In the shoulders and neck of a small robot, an aluminium eye 10 mm thick swings between two ball bearings on an M4 bolt. One of these parts fills the gap on each side of the eye. Measured from the eye's middle, it runs from the eye's face at 5 mm to the end of the bearing's inner ring at 19.8 mm. The eye's bore is 6 mm with a 0.3 mm chamfer; the inner ring is 5.4 mm outside and must be the only part of the bearing that is touched. The part goes in from outside, through the bearing's empty 8.99 mm seat. The bolt is tightened to 2 N m, about 2.5 kN. Six are needed a year, for dry indoor use.

The clamp force decides the shape: the small end must fit a 5.4 mm ring, and the large end must not sink into aluminium. At the tip, 2.5 kN on a ring of 5.4 over 4.02 mm is about 245 MPa. That is too near the yield of 6061, so I turn the part from C45 and blacken it.

The body is 6 mm across and 14.8 mm long, and a 0.3 mm chamfer brings its tip down to 5.4 mm. At the eye it widens over a 3 mm taper to a collar of 8.8 mm, which just passes the 8.99 mm seat. Outside the eye's chamfer the collar bears on some 27 mm2, or 94 MPa.

A spigot 5.98 mm across and 3 mm long centres it in the eye. The bore is reamed to 4.02 mm, so that the bolt's shank keeps both ends in line.

The model, in FreeCAD:

```python
"""Long spacer. Steel. Its collar stands on the limb, its spigot below z = 0 centres it there, and its chamfered tip bears on a bearing's inner ring alone."""

import FreeCAD as App
import Part
from FreeCAD import Vector

PIVOT_BORE = 4.02
LEAD_IN = 0.3
HORN_FACE = 18
BEARING_W, FLANGE_T, RING_OVER = 4, 1, 0.4
FLOAT = 0.2  # on a through bolt the bearings are pressed home against the spacers: their flanges stand off, and no clamp load crosses the balls
BEARING_IN = BEARING_W - FLANGE_T + RING_OVER
INNER_RING_D, SPACER_D = 5.4, 6
COLLAR_D, COLLAR_T, COLLAR_TAPER = 8.8, 1, 3  # the foot of the steel spacer from a limb to its bearing; it just passes the empty seat
PILOT_D = 5.98
PILOT_L = 3

length = HORN_FACE + FLOAT - BEARING_IN
tip = (SPACER_D - INNER_RING_D) / 2
points = [
    (PIVOT_BORE / 2, -PILOT_L),
    (PILOT_D / 2 - LEAD_IN, -PILOT_L),
    (PILOT_D / 2, -PILOT_L + LEAD_IN),
    (PILOT_D / 2, 0),
    (COLLAR_D / 2, 0),
    (COLLAR_D / 2, COLLAR_T),
    (SPACER_D / 2, COLLAR_T + COLLAR_TAPER),
    (SPACER_D / 2, length - tip),
    (INNER_RING_D / 2, length),
    (PIVOT_BORE / 2, length),
]
profile = Part.Face(Part.makePolygon([Vector(x, 0, z) for x, z in points + points[:1]]))

result = profile.revolve(Vector(0, 0, 0), Vector(0, 0, 1), 360)
Part.show(result)
```
